One skin covers the front and sides of a delivery robot's cabinet, from z 282 to 933 mm above the floor and back to y 108 mm behind the middle, on an outline 412 mm wide and 511 mm long with R140 corners and its front and back bowed to R434. It surrounds two tiers of curved doors, each 294 mm high from z 301 and 605 and reaching 73.6° round the corners, the upper ones with R60 top corners, and a service cover of 216 × 560 mm with R30 corners in each side, centred at y 8, z 621; a camera with its face at y −243.6, z 927 looks out 35° downward through a window of 48 × 12 × 2 mm, which is glued into the skin with its back at y −246.5, z 925. Behind it are steel plates with top faces at z 285, 601 and 908, reachable for fixing at x ±100, y −226 on the lowest and highest, and steel side frames with outer faces at x ±199; a cap screwed to the highest plate has its foot at z 933, right above the skin; trolleys bump it, it may stand 20 K warmer than when it was built, and 1,500 are made a year.

ABS, injection-moulded, gives the doors' frame, camera scoop and fixing lugs in one piece. It is pulled forward, with a slide at each side that forms the opening and the side's whole outer face, which has no draft. The lugs' four holes lie across the pull and are drilled afterwards.

The wall is 4.7 mm at the front corners. The inside of the sides opens 0.52° toward the rear so that the core draws out, and 2.7 mm remain at the rear edge.

The rail between the tiers is only 3 mm high at its face. Behind that it grows to 8 mm, sloping back under the upper doors, and a lip 260 mm wide rests it on the middle plate.

Four interlocking pads of 50 × 11 mm hold the free ends of the sides to the side frames, and four lugs reach the plates at the front. The lower two are screwed fast. Over the 624 mm up to the others, plastic outgrows steel by about 624 × 70 × 10⁻⁶ × 20 = 0.9 mm. The upper lugs therefore have 7.3 mm holes that slide on 7 mm sleeves, with about 1.5 mm free each way.

The top edge needs room too. It rises by 648 × 70 × 10⁻⁶ × 20 = 0.9 mm, and a cap's foot at z 933, which the steel holds, is only 0.1 mm above it at the narrowest, so as drawn the two press together by 0.8 mm. Before they are made, the cap must stand 1 mm higher, with its foot at z 934, and its designer is asked to change it. That gives 1.1 mm at the narrowest, of which 0.2 mm is left when warm. The skin keeps its height, because a lower edge would thin the bar over the camera scoop.

CAD program (FreeCAD, mm):

```python
"""Front shell."""

import FreeCAD as App
import Part
from FreeCAD import Vector
import math

HALF_W, HALF_L, CORNER_R, SIDE_Y = 206, 255.5, 140, 108
DRAFT = 0.6
SHEET = 2
PLATE = 3
CLEAR = {3: 3.4, 4: 4.5, 5: 5.5, 6: 6.6}  # clearance holes by screw size
CABINET_Z = 282
CREASE_Z = 933
DOOR_Z, DOOR_H, TIER, SEAM = 301, 294, 304, 2
DOOR_TOP = DOOR_Z + DOOR_H
SHELL_WALL = 4.7
JAMB_ANGLE = 75.2
DOOR_R = 60
EDGE_ANGLE = 61
PANEL = (216, 560)
PANEL_Y = 8
PANEL_Z = 621
PANEL_R = 30
PANEL_GAP = 0.8
SCOOP = (54, 23)
SCOOP_Z = 918.8
EYE = (48, 12)
EYE_TILT = 35
EYE_PLANE = App.Placement(Vector(0, -246.5, 925), App.Rotation(Vector(1, 0, 0), 90 + EYE_TILT))
LUG_X = 100
LUG_Y = -226
LUG_FLOAT = 1.5
LUG_SLEEVE = (7, 4.2, 6.5)
RAIL_LIP = (260, 15, 2.7)  # the middle rail lies on the shelf by this lip: width, inset and thickness
SHELL_DRAFT = 0.52
FLOOR_TOP = CABINET_Z + PLATE
LINER_Z = 300
SHELF_RAIL = (300, 20, PLATE)
SHELF_TOP = LINER_Z + TIER - SHELF_RAIL[2]
ROOF_Z = LINER_Z + 2 * TIER - SHEET
ROOF_TOP = ROOF_Z + SHEET
SIDES = (-1, 1)


def end_radius():
    rise = HALF_L - SIDE_Y - CORNER_R
    return CORNER_R + ((HALF_W - CORNER_R) ** 2 + rise**2) / (2 * rise)


def blend_angle():
    """Where the bowed end runs into the corner, from straight ahead."""
    return math.degrees(math.asin((HALF_W - CORNER_R) / (end_radius() - CORNER_R)))


def swung(centre, r, angle):
    """A point r from a centre, at an angle from straight ahead toward the right."""
    a = math.radians(angle)
    return (centre[0] + r * math.sin(a), centre[1] - r * math.cos(a))


def on_corner(angle, inset=0.0):
    return swung((HALF_W - CORNER_R, -SIDE_Y), CORNER_R - inset, angle)


def plan(inset=0.0, z=0.0):
    """The body's outline, set in by inset, as a wire at height z."""
    arc = [on_corner(a, inset) for a in (blend_angle(), 45, 90)]
    edges = []
    for s in (1, -1):
        a, b, c = [Vector(s * x, s * y, z) for x, y in arc]
        a2, b2, c2 = [Vector(s * x, -s * y, z) for x, y in arc]
        edges.append(Part.Arc(Vector(-a.x, a.y, z), Vector(0, s * (inset - HALF_L), z), a).toShape())
        edges.append(Part.Arc(a, b, c).toShape())
        edges.append(Part.LineSegment(c, c2).toShape())
        edges.append(Part.Arc(c2, b2, a2).toShape())
    return Part.Wire(edges)


def prism(inset, z0, z1):
    return Part.Face(plan(inset, z0)).extrude(Vector(0, 0, z1 - z0))


def stack(*rows):
    """A body through outlines given as (inset, height)."""
    return Part.makeLoft([plan(inset, z) for inset, z in rows], True, True)


def block(x0=-400, x1=400, y0=-400, y1=400, z0=0, z1=1100):
    return Part.makeBox(x1 - x0, y1 - y0, z1 - z0, Vector(x0, y0, z0))


def offset(plane, d):
    """The plane moved along its normal."""
    return plane * App.Placement(Vector(0, 0, d), App.Rotation())


def facing(angle, z=0.0):
    """An upright plane at the centre of the front right corner that looks out at that angle."""
    turn = App.Rotation(Vector(0, 0, 1), angle) * App.Rotation(Vector(1, 0, 0), 90)
    return App.Placement(Vector(*on_corner(0, CORNER_R), z), turn)


def front_view(y, z=0.0):
    return App.Placement(Vector(0, y, z), App.Rotation(Vector(1, 0, 0), 90))


def both_sides(shape):
    return shape.fuse(shape.mirror(Vector(0, 0, 0), Vector(1, 0, 0))).removeSplitter()


def front_field(angle, z0, z1, top_r):
    """A field of the front, out to that angle of the corners, on both sides."""
    reach = CORNER_R * math.sin(math.radians(angle - EDGE_ANGLE))
    k = top_r * (1 - math.sqrt(0.5))
    start, end = Vector(reach, z1 - top_r, 0), Vector(reach - top_r, z1, 0)
    outline = Part.Wire([
        Part.makePolygon([end, Vector(-260, z1, 0), Vector(-260, z0, 0), Vector(reach, z0, 0), start]),
        Part.Arc(start, Vector(reach - k, z1 - k, 0), end).toShape(),
    ])
    field = Part.Face(outline).extrude(Vector(0, 0, 220))
    field.Placement = offset(facing(EDGE_ANGLE), -40)
    return both_sides(field.common(block(x0=0)))


def slot(plane, width, height):
    """A slot's outline about the origin of a plane, by its overall size."""
    r = height / 2
    x = width / 2 - r
    wire = Part.Wire([
        Part.LineSegment(Vector(-x, -r, 0), Vector(x, -r, 0)).toShape(),
        Part.Arc(Vector(x, -r, 0), Vector(x + r, 0, 0), Vector(x, r, 0)).toShape(),
        Part.LineSegment(Vector(x, r, 0), Vector(-x, r, 0)).toShape(),
        Part.Arc(Vector(-x, r, 0), Vector(-x - r, 0, 0), Vector(-x, -r, 0)).toShape(),
    ])
    wire.Placement = plane
    return wire


def rounded_rectangle(plane, width, height, r):
    """A rounded rectangle's outline about the origin of a plane."""
    x, y = width / 2, height / 2
    k = r * (1 - math.sqrt(0.5))
    wire = Part.Wire([
        Part.LineSegment(Vector(r - x, -y, 0), Vector(x - r, -y, 0)).toShape(),
        Part.Arc(Vector(x - r, -y, 0), Vector(x - k, k - y, 0), Vector(x, r - y, 0)).toShape(),
        Part.LineSegment(Vector(x, r - y, 0), Vector(x, y - r, 0)).toShape(),
        Part.Arc(Vector(x, y - r, 0), Vector(x - k, y - k, 0), Vector(x - r, y, 0)).toShape(),
        Part.LineSegment(Vector(x - r, y, 0), Vector(r - x, y, 0)).toShape(),
        Part.Arc(Vector(r - x, y, 0), Vector(k - x, y - k, 0), Vector(-x, y - r, 0)).toShape(),
        Part.LineSegment(Vector(-x, y - r, 0), Vector(-x, r - y, 0)).toShape(),
        Part.Arc(Vector(-x, r - y, 0), Vector(k - x, k - y, 0), Vector(r - x, -y, 0)).toShape(),
    ])
    wire.Placement = plane
    return wire


def drafted_bar(x, y, z, width, height, length, taper):
    """A bar toward the rear from a rectangle centred on x, y, z; all four sides have draft."""
    d = length * math.tan(math.radians(taper))
    x0, x1 = x - width / 2, x + width / 2
    z0, z1 = z - height / 2, z + height / 2
    return Part.makeWedge(x0, y, z0, z0 + d, x0 + d, x1, y + length, z1, z1 - d, x1 - d)


def holes(z, points, d, depth=12):
    """Round holes about a height, as one cutter."""
    return Part.makeCompound([Part.makeCylinder(d / 2, depth, Vector(x, y, z - depth / 2)) for x, y in points])


LUGS = [(s * LUG_X, LUG_Y) for s in SIDES]


def side_view(x, y=0.0, z=0.0):
    return App.Placement(Vector(x, y, z), App.Rotation(Vector(1, 1, 1), 120))


def shell_room():
    """The room inside the front shell; its sides open toward the rear."""
    x, z0, z1 = HALF_W - SHELL_WALL, CABINET_Z - 60, CREASE_Z + 60
    wide = x + (2 * SIDE_Y + 1) * math.tan(math.radians(SHELL_DRAFT))
    front = prism(SHELL_WALL, z0, z1).common(block(y1=-SIDE_Y))
    outline = Part.makePolygon([
        Vector(-x, -SIDE_Y, z0),
        Vector(x, -SIDE_Y, z0),
        Vector(wide, SIDE_Y + 1, z0),
        Vector(-wide, SIDE_Y + 1, z0),
        Vector(-x, -SIDE_Y, z0),
    ])
    return front.fuse(Part.Face(outline).extrude(Vector(0, 0, z1 - z0))).removeSplitter()


def cabinet_body(wall, bevel):
    """The cabinet's outer shape; its top and bottom edges are bevelled for draft."""
    past = bevel / wall
    return stack((wall + 1, CABINET_Z - past), (0, CABINET_Z + bevel), (0, CREASE_Z - bevel), (wall + 1, CREASE_Z + past))


def panel_openings():
    plane = side_view(HALF_W - 6, PANEL_Y, PANEL_Z)
    outlines = []
    for depth in (0, 10):
        gap = PANEL_GAP + depth * math.tan(math.radians(1))
        outlines.append(rounded_rectangle(offset(plane, depth), PANEL[0] + 2 * gap, PANEL[1] + 2 * gap, PANEL_R + gap))
    opening = Part.makeLoft(outlines, True, True)
    return [opening, opening.mirror(Vector(0, 0, 0), Vector(1, 0, 0))]


def scoop(seat, seat_size, y, size, z):
    """A funnel from a slot on a slanted plane to a slot on the front."""
    return Part.makeLoft([slot(seat, *seat_size), slot(front_view(y, z), *size)], True, True)


def scoop_hollow():
    return scoop(EYE_PLANE, (EYE[0] + 0.6, EYE[1] + 0.6), -HALF_L - 0.3, SCOOP, SCOOP_Z)


LUG_HOLES = [(FLOOR_TOP, CLEAR[3]), (ROOF_TOP + LUG_FLOAT, LUG_SLEEVE[0] + 0.3)]

head = DOOR_TOP + TIER + SEAM
shell = cabinet_body(SHELL_WALL, 0.4).common(block(y1=SIDE_Y))
shell = shell.cut(shell_room())

# two door openings; the middle rail between them slopes back under the upper doors
lower = stack((8, DOOR_Z - 1.5), (-1, DOOR_Z - 2.1), (-1, DOOR_TOP + 1.1), (8, DOOR_TOP + 0.5))
upper = stack((8, DOOR_TOP + 9), (2.5, DOOR_TOP + 8.5), (0, DOOR_TOP + 4), (-1, DOOR_TOP + 3.9), (-1, head + 0.1), (8, head - 0.5))
field = front_field(JAMB_ANGLE, CABINET_Z + 5, head + 0.3, top_r=DOOR_R)
for opening in (lower, upper):
    shell = shell.cut(opening.common(field))
for opening in panel_openings():
    shell = shell.cut(opening)

# scoop of the upper camera
shell = shell.fuse(scoop(offset(EYE_PLANE, -2.5), (EYE[0] + 4, EYE[1] + 3), 2 - HALF_L, (SCOOP[0] + 8, SCOOP[1] + 5.5), SCOOP_Z - 0.2))
shell = shell.removeSplitter().cut(scoop_hollow())
window = front_view(-238, EYE_PLANE.Base.z)
narrowing = 2 * 12 * math.tan(math.radians(1))
shell = shell.cut(Part.makeLoft([
    slot(window, EYE[0] - 3, EYE[1] - 4.5),
    slot(offset(window, 12), EYE[0] - 3 - narrowing, EYE[1] - 4.5 - narrowing),
], True, True))

# lip of the middle rail
lip = drafted_bar(0, SHELL_WALL - HALF_L - 1, SHELF_TOP + RAIL_LIP[2] / 2, RAIL_LIP[0], RAIL_LIP[2], 45, SHELL_DRAFT)
lip = lip.common(prism(SHELL_WALL - 1, 0, 700).cut(prism(RAIL_LIP[1], 0, 700)))
shell = shell.fuse(lip).removeSplitter()

# lugs for the floor and roof plates
for z, d in LUG_HOLES:
    for x, _ in LUGS:
        lug = drafted_bar(x, -HALF_L, z + 1.65, 20, 3.7, HALF_L + LUG_Y + 8, DRAFT)
        lug = lug.common(prism(2, z - 5, z + 10)).cut(prism(SHELL_WALL + 0.5, z - 5, z))
        shell = shell.fuse(lug)
    shell = shell.removeSplitter().cut(holes(z, LUGS, d))

result = shell.removeSplitter()
Part.show(result)
```
